- Datum: the axle's axis, at the chassis' outer face; z outward.
- The piece carries one wheel's gearmotor and shaft bearing in a robotic mower, and closes the chassis there against hose water.
- Chassis: bore 38.2 mm, with a recess 42.8 mm across and 1.5 mm deep for a 38 × 2 O-ring; holes for 3.5 mm screws at ±21 and ±17 mm; outer face 54 × 46 mm.
- Gearmotor: 32 mm across, face at z = –14, pilot 20 mm, four M3 holes on a 26 mm circle at 45°.
- The shaft's shoulder sets the inner side of a 15 × 32 × 9 bearing at z = –8. A 15 × 32 × 7 seal follows it.
- The wheel turns from z = 11 outward.
- Loads: 4.5 N·m peak; 44 N at the wheel's middle, z = 30, three times that in jolts.
- 60,000 a year.

With the wheel's load 33.5 mm outside the bearing's middle, the seat must stay round and stiff. I mould the flange in PA6-GF30, then bore the seat in one set-up on the mill, because a moulded bore this deep would have draft and sink. It is 31.92 mm, so the outer ring is pressed by 0.08 mm, and a 0.6 mm lead-in starts it.

The seat runs from z = –8 to 9: 16 mm of bearing and seal, and 1 mm spare. The collar ends 2 mm short of the wheel.

Below the bearing a 3 mm floor takes the gearbox screws, whose heads lie sunk under the ring. At peak torque each carries 4.5 / (4 × 0.013) = 87 N.

The 37.8 mm spigot centres the unit and carries the O-ring, which the recess squeezes by a quarter. The plate is 3.5 mm thick with a rim up to 8 mm, which stiffens it without a thick section. Torque loads each chassis screw with about 42 N.

The part in FreeCAD (millimetres):

```python
"""Motor flange."""

import math
import FreeCAD as App
import Part
from FreeCAD import Vector

SIDES = (1, -1)             # left, right
DRAFT = math.tan(math.radians(1))
SLIGHT = math.tan(math.radians(0.6))
CLEAR_35 = 3.9
PRESS = 0.08                # a bored seat is so much under its bearing
HOUSING, HOUSING_X, SOCKET_D = (54, 46), 116, 38
FLANGE_SCREWS = [(a * 21, b * 17) for a in SIDES for b in SIDES]
GEARBOX_X = 102


def polar(r, degrees, x=0, y=0):
    return x + r * math.cos(math.radians(degrees)), y + r * math.sin(math.radians(degrees))


def outline(w, h, r, z, grow=0):
    """A closed wire round a rounded rectangle at height z, moved outward by grow."""
    cx, cy, r = w / 2 - r, h / 2 - r, r + grow
    corners = [(cx, -cy, -90), (cx, cy, 0), (-cx, cy, 90), (-cx, -cy, 180)]
    arcs = [[Vector(*polar(r, start + turn, x, y), z) for turn in (0, 45, 90)] for x, y, start in corners]
    edges = []
    for k, arc in enumerate(arcs):
        edges.append(Part.LineSegment(arcs[k - 1][2], arc[0]).toShape())
        edges.append(Part.Arc(*arc).toShape())
    return Part.Wire(edges)


def drafted(w, h, r, z0, z1):
    """The outline at z0, narrowing toward z1."""
    return Part.makeLoft([outline(w, h, r, z0), outline(w, h, r, z1, -abs(z1 - z0) * DRAFT)], True, True)


def cone(d0, d1, z0, z1):
    return Part.makeCone(d0 / 2, d1 / 2, abs(z1 - z0), Vector(0, 0, z0), Vector(0, 0, math.copysign(1, z1 - z0)))


def rod(d, z0, z1, x=0, y=0):
    return Part.makeCylinder(d / 2, z1 - z0, Vector(x, y, z0))


def bore(d, mouth, end):
    """A drafted round, d across at its mouth and narrowing toward its end; here the collar and the spigot."""
    return cone(d, d - 2 * SLIGHT * abs(end - mouth), mouth, end)


FACE_Z = GEARBOX_X - HOUSING_X
GEARBOX_SCREWS, GEARBOX_HEAD = [polar(13, 45 + 90 * k) for k in range(4)], 5.8
BEARING_Z, FLANGE_TOP, WHEEL_SEAT, WHEEL_LEAD_IN = FACE_Z + 6, 9, 32 - PRESS, 0.6

w, h = HOUSING
flange = drafted(w, h, 6, 0, 8)
flange = flange.cut(drafted(w - 4, h - 4, 4, 8, 3.5))
flange = flange.multiFuse([bore(39, 1, FLANGE_TOP), bore(SOCKET_D - 0.2, 0, FACE_Z)]).removeSplitter()

# the bored seat of bearing and seal, and the gearbox's pilot
cuts = [rod(WHEEL_SEAT, BEARING_Z, FLANGE_TOP),
        cone(WHEEL_SEAT + 2 * WHEEL_LEAD_IN, WHEEL_SEAT, FLANGE_TOP, FLANGE_TOP - WHEEL_LEAD_IN),
        cone(28.2, 28.6, FACE_Z + 3, BEARING_Z),
        rod(20.1, FACE_Z, 0)]
for x, y in GEARBOX_SCREWS:
    cuts += [rod(3.3, FACE_Z, BEARING_Z, x, y), rod(GEARBOX_HEAD, FACE_Z + 3, BEARING_Z, x, y)]
for x, y in FLANGE_SCREWS:
    cuts.append(rod(CLEAR_35, 0, 9, x, y))

result = flange.cut(cuts).removeSplitter()
Part.show(result)
```
